A small gearbox with a toothed belt turns the brushroll of a robot vacuum. Its case is open on one side, and this part shuts it against dust and hair. Positions are in the plane of the case's rim, measured from the roll's axis (backward, up); heights count outward from the rim.

- Rim outline: a band round circles of radius 13.7 at (0, 0), 14 at (9.9, 39.7), and 4.3 at the three screw bosses (-19, 23.5), (28, 22.5), (19, 3.5). Screws are 2.2 mm.
- A fixed 2 mm pin at (3.6, 14.6) ends at height 1.5. It needs support here against 15 N sideways when the brush jams. The pulley on it ends at -1.3 and must not creep off.
- The motor's pulley at (9.9, 39.7) ends at -0.3. A gate stub up to 0.4 mm high turns with it at radius 2.4.
- A wall stands at height 4.5. The case's lower end hangs through an opening in the robot's floor, whose edge stands at height 2.5, from -8.5 to -6 up.

We need 200,000 a year.

With 4.5 mm to the wall and screw heads of nearly 2 mm, the cover can only be a flat plate. It is 2 mm of ABS, moulded in a simple flat tool to the outline of the case's rim, with three 2.5 mm clearance holes. It passes the floor's edge with 0.5 mm to spare.

The pin decides the rest. A plate of 2 mm gives it little to hold, so I add a 6 mm boss inside, 1 mm high, and a small 0.7 mm pad outside. The blind hole between them takes 2.5 mm of the pin. Less the chamfers, 1.9 mm bears, and 15 N over 2 x 1.9 mm is 4 MPa. The hole is 2.1 mm wide with a chamfered mouth, so that the fitter finds the pin. Being blind, it lets no dust in.

The inner boss also stops 0.3 mm short of the idler pulley, so it keeps that pulley in place. The motor's pulley runs 0.3 mm from the plate, and a ring groove 0.4 mm deep gives its gate stub room to turn.

CAD program (OpenSCAD, mm):

```openscad
// Drive cover, in the robot's coordinates: y backward, z up, the roll's axis at y = 2, z = 20.5. The case's rim is at x = -95.5, and outward is -x.

$fn = 96;
eps = 0.01;

THIN = 2;
SMALL_CLEAR = 2.5;
LEAD_IN = 0.4;
PULLEY_GATE_R = 2.4;
GATE_RELIEF = 0.4;
ROLL_Y = 2;
ROLL_Z = 20.5;
BRUSH_STAGE = [0.6, 14, 36];
BELT_CENTRES = 25.9;
DRIVE_LEAN = 14;
DRIVE_RIM = -95.5;
DRIVE_BELT = [-89.8, -94.2];
DRIVE_SCREWS = [[-17, 44], [30, 43], [21, 24]];

function polar(r, angle, about = [0, 0]) = about + r * [cos(angle), sin(angle)];

ROLL = [ROLL_Y, ROLL_Z];
IDLER = polar(BRUSH_STAGE[0] * (BRUSH_STAGE[1] + BRUSH_STAGE[2]) / 2, 90 - DRIVE_LEAN, ROLL);
BRUSH_MOTOR = polar(BELT_CENTRES, 90 - DRIVE_LEAN, IDLER);

module discs(d, spots) {
    for (p = spots) translate(p) circle(d = d);
}

module ring(outer_d, inner_d, spots) {
    difference() {
        discs(outer_d, spots);
        discs(inner_d, spots);
    }
}

// A sketch in y and z, extruded along x from start to end.
module prism(start, end) {
    translate([min(start, end), 0, 0])
        rotate([90, 0, 90])
            linear_extrude(abs(end - start)) children();
}

// Chamfers the mouths of holes that run in from this face, towards -x.
module lead_ins(d, spots, face, size = LEAD_IN) {
    deep = size + 0.2;
    for (at = spots)
        translate([face - deep, at[0], at[1]])
            rotate([90, 0, 90])
                cylinder(h = deep + eps, r1 = d / 2 - 0.2, r2 = d / 2 + size + eps);
}

// A groove in which a gear's gate stub runs free.
module gate_track(r, spots) {
    ring(2 * r + 1.8, 2 * r - 1.8, spots);
}

module drive_plan() {
    hull() {
        discs(2 * 13.7, [ROLL]);
        discs(2 * 4.3, DRIVE_SCREWS);
        discs(2 * 14, [BRUSH_MOTOR]);
    }
}

module cover() {
    difference() {
        union() {
            prism(DRIVE_RIM, DRIVE_RIM - THIN) drive_plan();
            prism(DRIVE_RIM - THIN / 2, DRIVE_BELT[1] - 0.3) discs(6, [IDLER]);
            prism(DRIVE_RIM - THIN / 2, DRIVE_RIM - THIN - 0.7) discs(5, [IDLER]);
        }
        prism(DRIVE_BELT[1], DRIVE_RIM - 1.7) discs(2.1, [IDLER]);  // blind
        lead_ins(2.1, [IDLER], DRIVE_BELT[1] - 0.3);
        prism(DRIVE_RIM + eps, DRIVE_RIM - GATE_RELIEF) gate_track(PULLEY_GATE_R, [BRUSH_MOTOR]);
        prism(DRIVE_RIM + eps, DRIVE_RIM - THIN - eps) discs(SMALL_CLEAR, DRIVE_SCREWS);
    }
}

cover();
```
